- Turns the long shaft that drives a robot's tool flange, and carries that shaft's rear end. Datum: the front face of the motor plate; distances run forward.
- In the plate, from −6 to 0 mm: a ball bearing 10 × 22 × 6, pushed forward by a 120 N spring.
- Pinion: 28 teeth, module 1.5, 20°, 66 mm off the axis, teeth from 5 to 21 mm.
- Shaft: 15 mm ground; its last 8 mm, from 18 to 26, are 14.3 mm round with two flats 12 mm apart.
- A second bearing on the shaft, 15 × 28 × 7, starts at 33 mm. The spring's push must reach its inner ring only.
- Two motor hubs, 32 mm across, turn 66 mm off the axis in the same plane.
- 23 N m peak, 1,810 rpm, greased; 600 a year.

One piece serves as gear, coupling and rear journal, so the shaft needs no separate stub. Sixty teeth fit the 66 mm centres. Their 93 mm tip clears the neighbouring hubs by 66 − 16 − 46.5 = 3.5 mm. The face is 14 mm wide, inside the pinion's 16, so a small axial error costs no contact.

At the front the bore grips the 15 mm shaft over 7 mm with 0.04 mm of interference, which centres the gear. At a friction of 0.12 this grip alone holds about 44 N m, against the 23 N m peak. A broached socket fits over the shaft's two flats with 0.14 mm of play, and takes the torque only if the grip slips. The 12 mm hole runs 4 mm deeper than the broached socket.

Behind it the metal is solid and ends in a 10 mm journal for the plate's bearing, with a 13.5 mm shoulder that touches the inner ring alone. A 19 mm land in front passes the spring's push to the next inner ring.

The gear is turned and hobbed from 16MnCr5, case hardened, and ground on its seats.

The model, in build123d:

```python
"""J6 wheel: the gear on the tool flange's drive shaft. z runs forward along the shaft, and the motor plate's front face is at z = 70."""

import math
from typing import NamedTuple
from build123d import *

CENTRE = (0, 0)
TURRET = Pos(0, 0, 0)
LEAD_IN = 0.5
TIGHT = 0.04
SEAT = 0.009
PITCH = {3: 0.5, 4: 0.7, 5: 0.8, 6: 1, 8: 1.25, 10: 1.5, 12: 1.75, 16: 2, 20: 2.5}
CLEAR = {3: 3.4, 4: 4.5, 5: 5.5, 6: 6.6, 8: 9, 10: 11, 12: 13.5, 16: 17.5, 20: 22}
COUNTERBORE = {4: 8, 5: 10, 6: 11, 8: 15, 10: 18, 12: 20, 16: 26}


def polar(r, angle, about=CENTRE):
    return about[0] + r * math.cos(math.radians(angle)), about[1] + r * math.sin(math.radians(angle))


def ring(d, count, first=0, about=CENTRE):
    return [polar(d / 2, first + 360 * k / count, about) for k in range(count)]


def point(face, at, spot=CENTRE):
    """A place at a level along the face's axis; the spot is (y, z) across X, (x, z) across Y, (x, y) across Z."""
    u, v = spot
    return Vector({"X": (at, u, v), "Y": (u, at, v), "Z": (u, v, at)}[face[-1]])


def sign(face):
    return -1 if face[0] == "-" else 1


def seat(face, at, spot=CENTRE, turn=0):
    """Stands a round piece on a face, with its z along the face's normal."""
    return Plane(point(face, at, spot), x_dir=(0, 1, 0) if face[-1] == "X" else (1, 0, 0), z_dir=point(face, sign(face))).location * Rot(0, 0, turn)


def outline(circles, inset=0):
    """The face inside a band drawn anticlockwise round circles (u, v, r); r < 0 is a hollow curve, 0 a sharp corner."""
    circles = [(Vector(u, v), r - inset) for u, v, r in circles]
    spans = []
    for (a, ra), (b, rb) in zip(circles, circles[1:] + circles[:1]):
        heading = math.degrees(math.atan2((b - a).Y, (b - a).X) + math.asin((ra - rb) / (b - a).length))
        out = Vector(polar(1, heading - 90))
        spans.append((a + out * ra, b + out * rb))
    edges = []
    for (start, end), (following, _) in zip(spans, spans[1:] + spans[:1]):
        edges.append(Edge.make_line(start, end))
        if (following - end).length > 1e-6:
            edges.append(Edge.make_tangent_arc(end, end - start, following))
    return Face(Wire(edges))


def panel(u0, u1, v0, v1, r=0):
    return outline([(u0 + r, v0 + r, r), (u1 - r, v0 + r, r), (u1 - r, v1 - r, r), (u0 + r, v1 - r, r)])


def disc(d, spot=CENTRE):
    return Face(Wire.make_circle(d / 2, Plane((*spot, 0))))


def polygon(corners):
    return Face(Wire.make_polygon(corners))


def prism(axis, sketch, start, end, draft=0, edge=0):
    """A sketch extruded along an axis, with draft, and a radius on its far edge."""
    solid = Solid.extrude_taper(sketch, (0, 0, abs(end - start)), draft) if draft else Solid.extrude(sketch, (0, 0, abs(end - start)))
    if edge:
        solid = solid.fillet(edge, solid.faces().sort_by(Axis.Z)[-1].edges())
    if (end > start) == (axis == "Y"):
        solid = solid.mirror(Plane.XY)
    return solid.moved(Pos(point(axis, start)) * {"X": Plane.YZ, "Y": Plane.XZ, "Z": Plane.XY}[axis].location)


def rod(axis, d, start, end, spot=CENTRE):
    return prism(axis, disc(d, spot), start, end)


def stepped(steps, start, way):
    """The corners (radius, z) along steps (diameter, end), with a lead-in on every outer corner; way is 1 outside, -1 in a bore."""
    corners = []
    for k, (d, end) in enumerate(steps):
        c = min(LEAD_IN, (end - start) / 4) if d else 0
        first, last = (max(0, min(c, way * (d - steps[j][0]) / 2)) if 0 <= j < len(steps) else c for j in (k - 1, k + 1))
        corners += [(d / 2 - way * first, start), (d / 2, start + c)] if first else [(d / 2, start)]
        corners += [(d / 2, end - c), (d / 2 - way * last, end)] if last else [(d / 2, end)]
        start = end
    return list(dict.fromkeys((round(r, 6), z) for r, z in corners))


class Turned(NamedTuple):
    """A round piece along z: where it starts, then its steps outside and inside as (diameter, end)."""
    start: float
    outside: list
    inside: list = None

    def section(self):
        inside = self.inside or [(0, self.outside[-1][1])]
        return Plane.XZ * polygon(stepped(self.outside, self.start, 1) + stepped(inside, self.start, -1)[::-1])

    def spans(self, d):
        """From where to where the steps of this diameter run."""
        return [(start, end) for steps in (self.outside, self.inside or []) for (_, start), (size, end) in zip([(0, self.start), *steps], steps) if size == d]


class Holes(NamedTuple):
    """Like holes in one face. kind: drill, tap (d is the thread), ream, or bore; sink: a counterbore's diameter and depth."""
    face: str
    at: float
    spots: list
    d: float
    depth: float
    kind: str = "drill"
    sink: tuple = (0, 0)
    through: bool = False
    fine: float = 0

    @property
    def pitch(self):
        return self.fine or PITCH[self.d]

    @property
    def core(self):
        """The drill that goes before a tap or reamer."""
        return round(self.d - (self.pitch if self.kind == "tap" else 0.2 if self.d <= 13 else 0.5) + 0.01, 1)

    @property
    def relief(self):
        """How much deeper that drill goes in a blind hole."""
        return 3 * self.pitch if self.kind == "tap" else 1

    def level(self, depth):
        return self.at - sign(self.face) * depth

    def seats(self, frame=TURRET, lift=0):
        return [frame * seat(self.face, self.level(self.sink[1] - lift), spot) for spot in self.spots]

    def solids(self):
        bores = [(self.d, self.depth), self.sink]
        if self.kind in ("tap", "ream") and not self.through:
            bores.append((self.core, self.depth + self.relief))
        rods = [[rod(self.face[1], d, self.at, self.level(depth), spot) for d, depth in bores if d] for spot in self.spots]
        if self.kind == "bore":
            for parts, place in zip(rods, self.seats(lift=-LEAD_IN)):
                parts.append(Solid.make_cone(self.d / 2, self.d / 2 + LEAD_IN, LEAD_IN).moved(place))
        return [parts[0].fuse(*parts[1:]) if parts[1:] else parts[0] for parts in rods]

    def threads(self):
        return [{"male": False, "d": self.d, "pitch": self.pitch, "from": list(point(self.face, self.at, s)), "to": list(point(self.face, self.level(self.depth), s))} for s in self.spots]


def passing(face, at, spots, screw, depth, sunk=0):
    return Holes(face, at, spots, CLEAR[screw], depth, sink=(COUNTERBORE[screw], sunk) if sunk else (0, 0), through=True)


def tapped(face, at, spots, screw, depth, through=False):
    return Holes(face, at, spots, screw, depth, "tap", through=through)


def grease_port(face, at, spots, wall):
    return Holes(face, at, spots, 10, wall, "tap", (16, 2), True, 1)


def cut(*solids):
    for solid in solids:
        add(solid, mode=Mode.SUBTRACT)


def pierced(sketch, *openings):
    """A flat sketch less round holes (diameter, spots) and other sketches."""
    faces = [f for o in openings for f in ([disc(o[0], s) for s in o[1]] if isinstance(o, tuple) else [o])]
    return sketch.cut(*faces).face()


PRESSURE_ANGLE, BACKLASH = 20, 0.04  # backlash in modules


def flank(module, teeth, steps=4, backlash=BACKLASH):
    """(radius, half the tooth's angle) from root to tip of an involute tooth."""
    r, alpha = module * teeth / 2, math.radians(PRESSURE_ANGLE)
    involute = lambda a: math.tan(a) - a
    radii = [r + module * (2.25 * k / steps - 1.25) for k in range(steps + 1)]
    return [(q, math.degrees((math.pi / 2 - backlash) / teeth + involute(alpha) - involute(math.acos(min(1, r * math.cos(alpha) / q))))) for q in radii]


class Teeth(NamedTuple):
    module: float
    count: int
    start: float
    end: float

    @property
    def tip(self):
        return self.module * (self.count + 2)

    def sketch(self, backlash=BACKLASH, grow=0):
        side = [(q + grow, h) for q, h in flank(self.module, self.count, 4, backlash)]
        flanks = [[Vector(polar(q, 360 * k / self.count + way * h)) for q, h in side[::-way]] for k in range(self.count) for way in (-1, 1)]
        return Face(Wire([e for a, b in zip(flanks, flanks[1:] + flanks[:1]) for e in (Edge.make_spline(a), Edge.make_line(a[-1], b[0]))]))

    def gaps(self):
        return prism("Z", pierced(disc(self.tip + 2), self.sketch(grow=-0.005)), self.start, self.end)

    @property
    def bore(self):
        """The hole that a sliding socket for these teeth is broached in."""
        return round(self.module * (self.count - 1.8), 1)

    def socket(self):
        root, *side = flank(self.module, self.count, 3, -BACKLASH)
        side = [(self.bore / 2 - 0.05, root[1]), *side[:-1], (side[-1][0] + 0.15, side[-1][1])]
        return polygon([polar(q, 360 * k / self.count + way * h) for k in range(self.count) for way in (-1, 1) for q, h in side[::-way]])


class ShaftEnd(NamedTuple):
    """A round seat, pressed into the gear's ground bore, and beyond it a tang whose two flats carry the torque if the seat slips."""
    seat: float
    tang: float
    across: float
    play: float = 0.14

    @property
    def bore(self):
        return self.seat - TIGHT

    def flats(self, start, end):
        return [prism("Y", panel(-self.seat, self.seat, start, end), side * self.across / 2, side * self.seat) for side in (1, -1)]

    def socket(self):
        half = (self.across + self.play) / 2
        return (disc(self.tang + self.play) & panel(-self.seat, self.seat, -half, half)).face()


class Reducer(NamedTuple):
    """Along the joint's axis, each part as (diameter, from, to)."""
    case: list
    carrier: list
    hollow: list
    input: tuple
    case_holes: Holes
    carrier_holes: Holes
    case_ring: tuple  # O-ring: bore, level, the way its face looks
    carrier_ring: tuple
    end_plate: Turned = None  # where the case is the output
    port: Holes = None  # grease outlet in the case, beyond the discs
    seal_seat: tuple = None  # for a second seal, where no housing closes the end opposite the output


J4 = Reducer([(190, 190, 250), (222, 195, 213)], [(150, 193, 254), (80, 254, 258)], [(70.2, 193, 246), (75, 205.4, 211.6), (30, 246, 251), (40, 251, 258)], (70, 172, 245),
             passing("+Z", 213, ring(206, 12, 15), 8, 18), tapped("+Z", 254, ring(128, 8, 22.5), 10, 20), (155, 190, -1), (95, 254, 1),
             port=grease_port("+X", 95, [(0, 238)], 21))
BOX_X = 70
J4_WHEEL_TEETH, J5_WHEEL_TEETH, J6_WHEEL_TEETH = (Teeth(1.5, 60, *span) for span in ((140, 156), (112, 126), (76, 90)))
J4_WHEEL = Turned(140, [(J4_WHEEL_TEETH.tip, 156), (78, 175)], [(37, 147), (33, 172), (J4.input[0], 175)])
TUBE_FIT, CORE_FIT = ShaftEnd(25, 24.3, 22), ShaftEnd(15, 14.3, 12)
J5_WHEEL = Turned(103, [(40, J5_WHEEL_TEETH.start), (J5_WHEEL_TEETH.tip, 126), (38, 138), (28.5, J4_WHEEL.start)], [(28, 110), (TUBE_FIT.across, 126), (TUBE_FIT.bore, J4_WHEEL.start)])
J6_WHEEL = Turned(64, [(10 + SEAT, BOX_X), (13.5, 72), (28, J6_WHEEL_TEETH.start), (J6_WHEEL_TEETH.tip, 90), (28, 101), (19, J5_WHEEL.start)], [(0, 83), (CORE_FIT.across, 96), (CORE_FIT.bore, J5_WHEEL.start)])
J6_WHEEL_SOCKET = (87, J6_WHEEL.inside[1][1])
blank = J6_WHEEL
teeth = J6_WHEEL_TEETH
fit = CORE_FIT
span = J6_WHEEL_SOCKET

with BuildPart() as part:
    revolve(blank.section(), Axis.Z)
    cut(teeth.gaps())
    cut(prism("Z", fit.socket(), *(span or blank.spans(fit.across)[0])))

result = part.part
```
